A bench-top screw feeder of 2.9 kg has to stand on a robot's table at a fixed height and place, so that the arm finds each screw, and must lift off by hand for cleaning. The datum is the table top under the feeder's middle: the feeder measures 124 × 182 mm, its underside belongs at 25 mm, its four rubber feet, 15.6 mm across and 9 mm long, are at x ±50 and y ±79, and the table, 10 mm thick, has M6 threads at x 0, y ±60. One goes into each of 150 stations a year.

The feet must end 16 mm above the table. A plate 20 mm thick with four sockets 4 mm deep gives that height and also locates the feeder. The sockets are 16 mm across, 0.4 mm wider than the feet, so the feeder drops in and lifts out without tools. Nothing holds it down but its weight.

The plate is 134 × 192 mm, which leaves 9 mm of metal outside each socket.

Two M6 screws hold it to the table. The feeder's underside is only 5 mm above the plate, so the heads are sunk in counterbores 8 mm deep and end 2 mm below the surface. The 12 mm left under each head lets an M6 × 20 screw use 8 mm of the table's thread.

It is milled from 6061-T6 plate. All features are cut from above, in one clamping.

CAD program (FreeCAD, mm):

```python
"""Feeder riser. Four sockets locate the feeder by its feet."""

import FreeCAD as App
import Part
from FreeCAD import Vector

FEEDER = (124, 182, 137)
RISER = (134, 192, 20)
RISER_SCREWS = 120
CLEAR = {2: 2.4, 2.5: 2.9, 3: 3.4, 4: 4.5, 5: 5.5, 6: 6.6, 8: 9}


def disc(d, z0, z1):
    return Part.makeCylinder(d / 2, z1 - z0, Vector(0, 0, z0))


def slab(w, h, r, z0, z1):
    box = Part.makeBox(w, h, z1 - z0, Vector(-w / 2, -h / 2, z0))
    uprights = [e for e in box.Edges if e.BoundBox.ZLength > (z1 - z0) / 2]
    return box.makeFillet(r, uprights)


def counterbored(d, seat, depth):
    hole = disc(CLEAR[d], -depth, 0)
    return hole.fuse(disc({3: 6, 4: 8, 5: 10, 6: 11}[d], -seat, 0))


def corners(w, h):
    return [(i * w / 2, j * h / 2) for i in (-1, 1) for j in (-1, 1)]


def riser_screws():
    return [(0, side * RISER_SCREWS / 2) for side in (-1, 1)]


FEEDER_FEET = corners(FEEDER[0] - 24, FEEDER[1] - 24)

riser = slab(*RISER[:2], 4, 0, RISER[2])
for x, y in riser_screws():
    riser = riser.cut(counterbored(6, 8, RISER[2]).translated(Vector(x, y, RISER[2])))
for x, y in FEEDER_FEET:
    riser = riser.cut(disc(16, -4, 0).translated(Vector(x, y, RISER[2])))

result = riser.removeSplitter()
Part.show(result)
```
